We need 20,000 of these a year, four to a wall panel. Each one holds the removable cover at a fixed height above the back of a steel box.

Take the inside face of the back as zero, with the axis pointing forward. The back is 1.2 mm thick and has an 8.2 mm hole, in which the post is welded from behind. The cover's floor is 1.2 mm sheet with a 6.6 mm hole; its underside must stop at 92.8 mm. An M6 wing nut, 7 mm deep through its thread, draws the floor down by hand, at about 1 N m. The shut door leaves room up to 120 mm.

The post must stand square before it is welded. It is indoors, and is coated together with the box.

The cover needs a stop and a thread at one end, and the weld needs a square seat at the other. Turned from 12 mm bar, more than half of the metal would become chips, so at 20,000 a year I head it from C10C wire and roll the thread.

A collar of 12 x 2 mm sits on the back round the 8.2 mm hole and squares the post. Below it the 8 mm shank fills the hole, flush with the outside, for a plug weld.

The shank ends at 92.8 mm in a shoulder. Against the cover's 6.6 mm hole that leaves a ring of 16 mm². A nut at 1 N m pulls with about 1,000/(0.2 x 6) = 830 N, so the ring sees 52 MPa.

Through the cover's thickness the neck stays at 5.35 mm, the pitch diameter to which the stud is extruded before rolling. The M6 thread ends at 104.8 mm, well past the nut's 7 mm, with a 0.6 mm chamfer to start it.

The box's coat must stay off this thread. About 0.1 mm on each flank would add 4 x 0.1 = 0.4 mm to the pitch diameter, more than the play of an M6 nut, and the wing nut would jam. So I have a silicone cap pushed over the 12 mm above the shoulder before the box is coated, and pulled off after the oven. Neck and thread stay bare, and get a film of oil against rust.

The part in CadQuery (millimetres):

```python
"""Post. Plug-welded in a hole of the back; the cover's floor is drawn onto its shoulder."""

import cadquery as cq

SHEET = 1.2
TRIM_T = 1.5
TRIM_RISE = 4
WELL_DEPTH = 30
BOX_FRONT = 118.5
BOX_D = BOX_FRONT + TRIM_RISE + TRIM_T  # from the face of the trim, the cover's front sheet, to the inside of the back; the trim's rim lies level with the box's front, on the wall
POST_D = 8
POST_THREAD = 6
POST_THREAD_LONG = 12  # from the shoulder; capped while the box is coated, then oiled
POST_FOOT, POST_FOOT_T, POST_NECK = 12, 2, 5.35
POST_HIGH = BOX_D - WELL_DEPTH - SHEET

post = (
    cq.Workplane("XY", origin=(0, 0, -SHEET))
    .circle(POST_D / 2)
    .extrude(SHEET)
    .faces(">Z")
    .workplane()
    .circle(POST_FOOT / 2)
    .extrude(POST_FOOT_T)
    .faces(">Z")
    .workplane()
    .circle(POST_D / 2)
    .extrude(POST_HIGH - POST_FOOT_T)
    .faces(">Z")
    .workplane()
    .circle(POST_NECK / 2)
    .extrude(SHEET)
    .faces(">Z")
    .workplane()
    .circle(POST_THREAD / 2)
    .extrude(POST_THREAD_LONG - SHEET)
    .faces(">Z")
    .edges()
    .chamfer(0.6)
)

result = post
```
